A battery's power socket has to be held on the inside of a fuselage's left wall, where a gloved hand can reach it from above. Please design the holder.

Datum: centreline, nose-ward station 0, belly height 0. The socket's body is 21 x 10 mm and 14 mm long. The middle of its mouth sits 44 mm left of the centreline, at station 93 and height 105. It faces up, leaning 25° toward the centreline, with its 21 mm side along the fuselage. Two leads of 5.5 mm, 11 mm apart, leave its lower end and go down the wall.

The wall is a curved plastic shell, about 58 mm from the centreline here. A hatch frame on the wall begins just above height 96.5. Plugging takes about 60 N along the socket's axis, in both directions. The socket will be glued in. We build 24 aircraft a year, one holder each.

The holder joins a leaning socket to a curved wall, which makes it awkward to cut from plate. Sintered nylon gives the shape directly, and the wall side is simply the shell's own curve less a glue line.

It is 33 mm long, so nearly 6 mm of nylon stands at each end of the socket. The pocket is 21.2 x 10.2 mm. Below it the passage narrows to 18 mm, which leaves a ledge of 1.5 mm under each end of the socket. Pushing the plug in at 60 N loads about 25 mm2 of ledge, 2.4 MPa; pulling it out is left to the glue.

The two leads together are 16.5 mm wide and pass through the 18 mm opening. A strip 1.4 mm thick closes the inboard side and ties the two feet together. The feet stop at height 95.5, under the hatch frame.

CAD program (FreeCAD, mm):

```python
"""Plug holder. Holds the power socket on the left wall. It faces up, so that the plug goes in from above."""

import math
import FreeCAD as App
import Part
from FreeCAD import Vector

BOND = 0.195
BODY = [  # y, keel, crest, height of the widest line, half width, half width of the fin, fullness
    (-1128, 28, 658, 66, 2.2, 2, 2.2),
    (-1118, 19, 641, 61, 3.6, 3.1, 2.2),
    (-1100, 14, 611, 57, 6, 5.1, 2.2),
    (-1050, 17, 528, 55, 12.5, 10.3, 2.1),
    (-1000, 19, 444, 55, 17.5, 14.3, 2),
    (-950, 20, 360, 56, 21.5, 16.5, 2),
    (-900, 21, 276, 57, 24.5, 17.5, 2),
    (-850, 22, 193, 58, 27, 18.5, 2),
    (-815, 22, 154, 59, 28.5, 20.5, 2),
    (-780, 23, 134, 60, 30, 24, 2),
    (-730, 23, 118, 61, 31.5, 29, 2),
    (-650, 25, 106, 63, 33.5, 33.5, 2),
    (-550, 25, 108, 66, 37, 37, 2.05),
    (-450, 24, 116, 70, 42, 42, 2.1),
    (-360, 23, 127, 75, 47, 47, 2.15),
    (-270, 20, 142, 80, 53, 53, 2.2),
    (-170, 16, 153, 82, 58, 58, 2.25),
    (-40, 8, 157, 79, 61, 61, 2.3),
    (60, 2, 154, 73, 61, 61, 2.3),
    (140, 0, 145, 67, 58, 58, 2.3),
    (200, 3, 133, 62, 52, 52, 2.3),
    (250, 10, 117, 58, 44, 44, 2.25),
    (300, 19, 94, 54, 33, 33, 2.1),
    (332, 26, 75, 51, 24.5, 24.5, 2),
]
FIN_BLEND = 42
BODY_WALL = 1.12
POWER_PLUG_AT, POWER_PLUG_LEAN = (-44, 93, 105), 25


def steps(a, b, count):
    return [a + (b - a) * k / count for k in range(count + 1)]


def along(rows, s):
    """The row at station s, on curves that pass through the given rows and never overshoot them."""
    k = max(min(sum(r[0] <= s for r in rows), len(rows) - 1), 1) - 1
    step = rows[k + 1][0] - rows[k][0]
    t, out = (s - rows[k][0]) / step, []
    for c in range(1, len(rows[0])):
        rate = [(rows[i + 1][c] - rows[i][c]) / (rows[i + 1][0] - rows[i][0]) for i in (max(k - 1, 0), k, min(k + 1, len(rows) - 2))]
        p, q = (2 * a * b / (a + b) * step if a * b > 0 else 0 for a, b in zip(rate, rate[1:]))
        out.append((1 + 2 * t) * (1 - t) ** 2 * rows[k][c] + t * (1 - t) ** 2 * p + t * t * (3 - 2 * t) * rows[k + 1][c] + t * t * (t - 1) * q)
    return out


def body_form(y, t):
    keel, crest, mid, wide, fin, n = along(BODY, y)
    v = -math.cos(math.pi * t)
    share = (mid - keel) / (crest - keel)
    z = keel + (crest - keel) * (1 + v) / 2 * (2 * share) ** ((1 - v) / 2)
    v = (z - mid) / (crest - mid if z > mid else mid - keel)
    return z, max(1 - abs(v) ** n, 0) ** (1 / n) * (fin + (wide - fin) * math.exp(-((max(z - mid, 0) / FIN_BLEND) ** 2)))


def sunk(form, s, t, depth):
    """The point that lies depth under the form's surface, in the plane of station s."""
    (u, h), (u0, h0), (u1, h1) = form(s, t), form(s, max(t - 0.001, 0)), form(s, min(t + 0.001, 1))
    if not depth:
        return u, h
    size = math.copysign(math.hypot(u1 - u0, h1 - h0), form(s, 1)[0] - form(s, 0)[0])
    nu, nh = (h1 - h0) / size, (u0 - u1) / size
    (ua, ha), (ub, hb) = form(s - 0.5, t), form(s + 0.5, t)
    depth *= min(math.hypot(1, (ub - ua) * nu + (hb - ha) * nh), 2.2)
    return u + depth * nu, h + depth * nh


def turning(test, a, b):
    """Where test turns true, between a (false) and b (true)."""
    for _ in range(24):
        a, b = (a, (a + b) / 2) if test((a + b) / 2) else ((a + b) / 2, b)
    return b


def span_of(form, s, depth):
    """The part of a half section that still stands clear of the fuselage's centre plane at that depth."""
    above = lambda t: sunk(form, s, t, depth)[1] > -1e-6
    ts = [k / 50 for k in range(51) if above(k / 50)]
    return ts[0] and turning(above, ts[0] - 0.02, ts[0]), 1 if ts[-1] == 1 else turning(above, ts[-1] + 0.02, ts[-1])


def curve(form, s, depth=0, count=28):
    a, b = span_of(form, s, depth)
    return [(u, h if h > 0.001 else 0) for u, h in (sunk(form, s, t, depth) for t in steps(a, b, count))]


def closed(*runs):
    """A wire through runs of points: a spline through each long run, and lines from one run to the next."""
    edges = []
    for run, then in zip(runs, runs[1:] + runs[:1]):
        if len(run) > 1:
            spline = Part.BSplineCurve()
            spline.interpolate(Points=run, Parameters=[float(k) for k in range(len(run))])
            edges.append(spline.toShape())
        if (run[-1] - then[0]).Length > 0.001:
            edges.append(Part.LineSegment(run[-1], then[0]).toShape())
    return Part.Wire(edges)


BODY_IN = BODY_WALL + BOND


def body_solid(depth, y0, y1):
    """The fuselage from y0 to y1, less that depth all round."""
    halves = [[[Vector(side * x, y, z) for z, x in curve(body_form, y, depth)][::side] for side in (1, -1)] for y in steps(y0, y1, 10)]
    return Part.makeLoft([closed(*pair) for pair in halves], True, False, False, 8)


def block(x, y, z):
    return Part.makeBox(*(abs(b - a) for a, b in (x, y, z)), Vector(min(x), min(y), min(z)))


def about(middle, size):
    return middle - size / 2, middle + size / 2


def plug_block(x, y, z):
    """A block in the frame of the power plug."""
    return block(x, y, z).transformed(POWER_PLUG.toMatrix())


POWER_PLUG = App.Placement(
    Vector(*POWER_PLUG_AT),
    App.Rotation(Vector(0, 1, 0), POWER_PLUG_LEAN) * App.Rotation(Vector(0, 0, 1), 90),
)
XT90 = (21, 10, 14)

(wide, thick, long), (x, y, z) = XT90, POWER_PLUG_AT
part = plug_block(about(0, wide + 12), (-thick / 2 - 1.5, thick / 2 - 1), (-long, -long / 2))
part = part.fuse(block((-70, x - 3), about(y, wide + 12), (z - 22, z - 9.5))).removeSplitter()
part = part.common(body_solid(BODY_IN, 0, 310))
part = part.cut(plug_block(about(0, wide + 0.2), about(0, thick + 0.2), (-long, 0)))
part = part.cut(plug_block(about(0, wide - 3), (-thick / 2 - 0.1, 2 * thick), (-3 * long, 0)))
part = part.cut(block((-70, x), about(y, wide - 3), (0, z - 17)))

result = part.removeSplitter()
Part.show(result)
```
